- Carries the torque of a small servo motor into the first gear stage of a robot wrist.
- Motor shaft: 10 mm, with a 3 mm key and an M4 thread in its end. The seat runs 10 mm from a shoulder to the shaft's end.
- Mating gear: 48 teeth, module 0.8, 20 degrees, 28.8 mm away. Its 12 mm face starts 4 mm from the shoulder and ends 16 mm from it.
- Peak torque 3.3 N m, reversing; up to 6,000 rpm, in oil.
- The motor is fitted with the pinion already on its shaft, and the pinion must pass a 29 mm hole.
- No end play on the shaft is allowed.
- Two per robot: 3,000 a year. Teeth can't be ground after hardening.

The centre distance leaves 2 × 28.8/0.8 − 48 = 24 teeth. That makes 20.8 mm over the tips, which passes the 29 mm hole. The pinion is 16 mm long, so it covers the whole of the other gear's face.

It is hobbed in 16MnCr5 and case-hardened. The peak tooth force is 3.3/0.0096 = 344 N, or about 105 MPa at the root over 12 mm. Each tooth is cut 0.04 mm thin, as nothing is ground afterwards.

The 10 mm bore is 10.5 mm deep, half a millimetre more than the shaft's seat. Beyond it a 12.5 mm recess takes a 12 mm washer. The end screw therefore presses the washer on the pinion, not on the shaft, and draws it tight against the shoulder. Between recess and tooth roots 2.3 mm of steel remains, and 2.2 mm over the keyway.

The model, in FreeCAD:

```python
"""Wrist motor pinion."""

import math
import FreeCAD as App
import Part
from FreeCAD import Vector

ORIGIN = (0, 0)


def polar(centre, radius, angle):
    return Vector(centre[0] + radius * math.cos(math.radians(angle)), centre[1] + radius * math.sin(math.radians(angle)), 0)


LEAD_IN = 0.5
SPUR_BACKLASH = 0.04
SHAFT, SHAFT_LENGTH, KEY = 10, 20, 3
MOTOR_SHOULDER, END_GAP = 10, 0.5  # a screw in the shaft's end draws each keyed pinion against this shoulder
PINION_WIDTH = 16
SPUR_MODULE = 0.8
SPUR_PINION = 24


def flank(module, teeth, radius, backlash):
    """Half the angle of a 20 degree involute tooth at a radius."""
    def involute(angle):
        return math.tan(angle) - angle
    base = module * teeth / 2 * math.cos(math.radians(20))
    return math.degrees((math.pi / 2 - backlash / module) / teeth + involute(math.radians(20)) - involute(math.acos(min(base / radius, 1))))


def cut_teeth(blank, module, teeth, start, end, backlash):
    """Spur teeth in a blank of their tip diameter; one tooth points along x."""
    root, past = module * (teeth / 2 - 1.25), module * (teeth / 2 + 1.1)
    low = max(root, module * teeth / 2 * math.cos(math.radians(20)))
    sides = [[polar(ORIGIN, r, way * (180 / teeth - flank(module, teeth, r, backlash))) for r in (low, (low + past) / 2, past)] for way in (1, -1)]
    feet = [polar(ORIGIN, root, way * (180 / teeth - flank(module, teeth, low, backlash))) for way in (1, -1)]
    edges = [Part.makeLine(feet[1], feet[0])]
    if low > root:
        edges.append(Part.makeLine(feet[0], sides[0][0]))
    edges.append(Part.Arc(*sides[0]).toShape())
    edges.append(Part.Arc(sides[0][-1], Vector(past + module / 4, 0, 0), sides[1][-1]).toShape())
    edges.append(Part.Arc(*sides[1][::-1]).toShape())
    if low > root:
        edges.append(Part.makeLine(sides[1][0], feet[1]))
    gap = Part.Face(Part.Wire(edges)).extrude(Vector(0, 0, end - start))
    gap.translate(Vector(0, 0, start))
    gaps = [gap.rotated(Vector(0, 0, 0), Vector(0, 0, 1), (k + 0.5) * 360 / teeth) for k in range(teeth)]
    return blank.cut(gaps)


def keyway_reach(shaft, key):
    return shaft / 2 + {3: 1.4, 4: 1.8, 5: 2.3, 6: 2.8, 8: 3.3}[key]  # DIN 6885


def tip(module, teeth):
    return module * (teeth + 2)


outer = tip(SPUR_MODULE, SPUR_PINION) / 2
bore = SHAFT / 2
recess = 12.5 / 2
step = SHAFT_LENGTH + END_GAP - MOTOR_SHOULDER

# (radius, z) line of the blank, with its edges chamfered
line = [
    (outer - LEAD_IN, 0),
    (outer, LEAD_IN),
    (outer, PINION_WIDTH - LEAD_IN),
    (outer - LEAD_IN, PINION_WIDTH),
    (recess + LEAD_IN, PINION_WIDTH),
    (recess, PINION_WIDTH - LEAD_IN),
    (recess, step),
    (bore + LEAD_IN, step),
    (bore, step - LEAD_IN),
    (bore, LEAD_IN),
    (bore + LEAD_IN, 0),
]
profile = Part.Face(Part.makePolygon([Vector(r, 0, z) for r, z in line + line[:1]]))
pinion = profile.revolve(Vector(0, 0, 0), Vector(0, 0, 1), 360)
# the seam of the blank lies in a tooth gap
pinion.rotate(Vector(0, 0, 0), Vector(0, 0, 1), 180 / SPUR_PINION)

pinion = cut_teeth(pinion, SPUR_MODULE, SPUR_PINION, 0, PINION_WIDTH, SPUR_BACKLASH)

keyway = Part.makeBox(keyway_reach(SHAFT, KEY), KEY, PINION_WIDTH, Vector(0, -KEY / 2, 0))
result = pinion.cut(keyway)
Part.show(result)
```
